Design the shaft that turns a diffraction grating through 41 degrees. The ruled face must turn about itself, so the axis lies in that face. Measure along the axis from the grating's centre.

The grating is glass, 36 x 36 x 6 mm, and is bonded by its back. Two ball bearings with 8 mm bores occupy 22.9 to 27.9 and 48.1 to 53.1; only their inner rings, 10.6 mm across, may be touched. The first sits in a flat housing pad at 24. A worm wheel with an 8 mm bore fills 53.1 to 66, and an M3 set screw holds it at 57, entering from the side that the ruled face looks towards; this sets the wheel's angle to the grating. If the drive stalls against its stop, the wheel bends the shaft with up to 3 N m where it leaves the second bearing. There must be no end play and no bright surface near the beam. 600 a year.

To put the ruled face on the axis, the seat must lie one grating thickness behind it. I turn a 30 mm head and mill it away to 6 mm behind centre. That leaves a bonding face 27.5 mm wide along the whole height of the glass, backed by up to 9 mm of metal.

Below the head, a 10.4 mm shoulder bears on the first bearing's inner ring only. The journal is 7.98 mm, which leaves room for retaining compound; the bearings are set with the end play taken up while it cures. A flat near the end takes the wheel's set screw.

The worst bending is just outside the second bearing: 3,000 N mm over 49.9 mm³ is 60 MPa. 6061-T6 carries that easily, so steel's extra weight on the drive buys nothing. Black anodising deals with stray light.

CAD program (CadQuery, mm):

```python
"""Grating shaft. The seat lies one grating thickness behind the axis, so that the ruled face turns about itself.

z is 0 at the grating's centre; the brief's distances run down from there, as negative z.
"""

import cadquery as cq

GRATING = 36
GLASS_T = 6
BOX_BACK = -33
PAD_Z = -24
BOSS_Z = -52
JOURNAL = 8
BEARING_LIP = 1.1
WHEEL_T = 6
MOTOR_UP = 30
WHEEL_Z = BOX_BACK - MOTOR_UP


def block(x0, x1, y0, y1, z0, z1):
    return cq.Workplane("XY", origin=(x0, y0, z0)).box(x1 - x0, y1 - y0, z1 - z0, centered=False)


def turned(outline):
    """A closed outline of radius and z, revolved about z."""
    return cq.Workplane("XZ").polyline(outline).close().revolve(360, (0, 0), (0, 1))


SHAFT_END, SHAFT_FLAT, HEAD_R = WHEEL_Z - WHEEL_T / 2, 3.5, 15
SHAFT_R = (JOURNAL - 0.02) / 2  # room for retaining compound in the bearings
SHAFT_OUTLINE = [
    (HEAD_R, GRATING / 2),
    (HEAD_R, PAD_Z + 2),
    (5.2, PAD_Z + 2),
    (5.2, PAD_Z + BEARING_LIP),
    (SHAFT_R, PAD_Z + BEARING_LIP),
    (SHAFT_R, SHAFT_END + 0.5),
    (SHAFT_R - 0.5, SHAFT_END),
]

shaft = (
    turned([(0, GRATING / 2), *SHAFT_OUTLINE, (0, SHAFT_END)])
    .cut(block(-GLASS_T, HEAD_R, -HEAD_R, HEAD_R, -GRATING / 2 - 0.5, GRATING))
    .cut(block(SHAFT_FLAT, HEAD_R, -HEAD_R, HEAD_R, SHAFT_END, BOSS_Z - 2))
)

result = shaft
```
